Something must bond a clear keypad film to a plastic frame and keep wiping liquid, 70% ethanol, out of the electronics behind. The frame's recess is 169 x 75 mm and 0.6 mm deep; the film is 0.28 mm thick and must end up below the rim. From the recess's centre, the frame has a 64 x 50 mm display window 37.5 mm to the left. The film's raised keys must stay free to move: one 19 mm across at (45.7, 1.7), and four of 17.5 mm at (26.7, 20.7), (64.7, 20.7), (26.7, -17.3) and (64.7, -17.3). 400 are used a year.

Liquid glue could creep under the keys or into the display window. A double-sided PET film stays where it is put and has a known thickness, so I choose that.

At 0.2 mm, tape and film make 0.48 mm and sit 0.12 mm below the rim. The outline is 168.6 x 74.6 mm, 0.2 mm clear of the recess all round, so it drops in without buckling.

Each key gets a hole of its own base diameter: the flat film is bonded right up to the key, and the raised part stays free. The display opening is 77 x 62 mm, about 6 mm larger than the window on every side, so the adhesive's edge stays clear of the picture.

The narrowest strip left is 6.3 mm, above and below the display, so the seal is continuous round every opening. It is cut on a steel-rule die, cheap enough for 400 a year.

The part in CadQuery (millimetres):

```python
"""Overlay tape."""

import cadquery as cq

BEZEL_L = 174
BEZEL_W = 80
BEZEL_RIM = 2.5
SCREEN_X = -37.5
SCREEN_BORDER = (77, 62)
SCREEN_R = 4
TAPE_T = 0.2
KEYS = [(45.7 + 19 * i, 1.7 + 19 * j, d) for i, j, d in ((0, 0, 19), (-1, 1, 17.5), (1, 1, 17.5), (-1, -1, 17.5), (1, -1, 17.5))]


def holes(d, places, reach=8):
    """Cylinders, one at each place, to cut round holes through the tape."""
    return cq.Workplane("XY").pushPoints(places).circle(d / 2).extrude(reach, both=True)


FILM = (BEZEL_L - 2 * BEZEL_RIM - 0.4, BEZEL_W - 2 * BEZEL_RIM - 0.4)

screen = (
    cq.Workplane("XY")
    .center(SCREEN_X, 0)
    .rect(*SCREEN_BORDER)
    .extrude(TAPE_T)
    .edges("|Z")
    .fillet(SCREEN_R)
)

tape = (
    cq.Workplane("XY")
    .rect(*FILM)
    .extrude(TAPE_T)
    .edges("|Z")
    .fillet(0.5)
    .cut(screen)
)
for x, y, d in KEYS:
    tape = tape.cut(holes(d, [(x, y)]))

result = tape
```
